Two driven wheels push a 108 g toy mouse over hard indoor floors, and they need grip.

- The plastic hub has a groove 22 mm in diameter and 3.3 mm wide, between rims of 23 mm.
- Once fitted, the tread must measure 26 to 27 mm, which sets speed and ride height.
- The front and rear walls of the wheel arch stand 14.2 mm from the axle's centre.
- Each wheel carries about 0.32 N. Against a wall the wheels must slip before the motor stalls, at 33 mN m for the pair.
- Both wheels are fixed to one axle, so they scrub whenever the mouse backs round an arc.
- Fitted by hand, 400,000 a year.

Grip on a hard floor calls for soft rubber, and natural rubber also stands the scrubbing. The ring is plain, without a tread pattern, and 3.2 mm wide, which leaves 0.05 mm on each side in the groove.

It is held by its own stretch, since glue would cost a step on 400,000 pieces. The bore is moulded at 21.1 mm and goes onto 22 mm, a stretch of 4%. That also widens the tread: moulded at 26 mm, it grows to about 26.7 mm, inside the range asked for and 0.8 mm clear of the arch.

With friction of 0.85 the pair slips at 2 x 0.32 x 0.85 x 13 = 7 mN m, far below stall. The tread's corners are rounded to 1.1 mm.

The part in build123d (millimetres):

```python
"""Tyre."""

from build123d import *

WHEEL_D = 26
TYRE_W = 3.2
TYRE_BORE = 21.1  # before it is stretched on


def outline(corners, plane=Plane.XY):
    """A face through corners (x, y) or (x, y, radius)."""
    with BuildSketch() as sketch:
        Polygon(*[c[:2] for c in corners], align=None)
        for x, y, radius in (c for c in corners if len(c) > 2):
            fillet(sketch.vertices().sort_by_distance((x, y, 0))[0], radius)
    face = sketch.face()
    return plane * (face if face.normal_at().Z > 0 else -face)


def turned(corners):
    """An outline in radius and z, revolved about z."""
    with BuildPart() as solid:
        revolve(outline(corners, Plane.XZ), Axis.Z)
    return solid.solid()


bore_d = TYRE_BORE
tread_d = WHEEL_D

half = TYRE_W / 2

result = turned([(bore_d / 2, -half), (tread_d / 2, -half, 1.1), (tread_d / 2, half, 1.1), (bore_d / 2, half)])
```
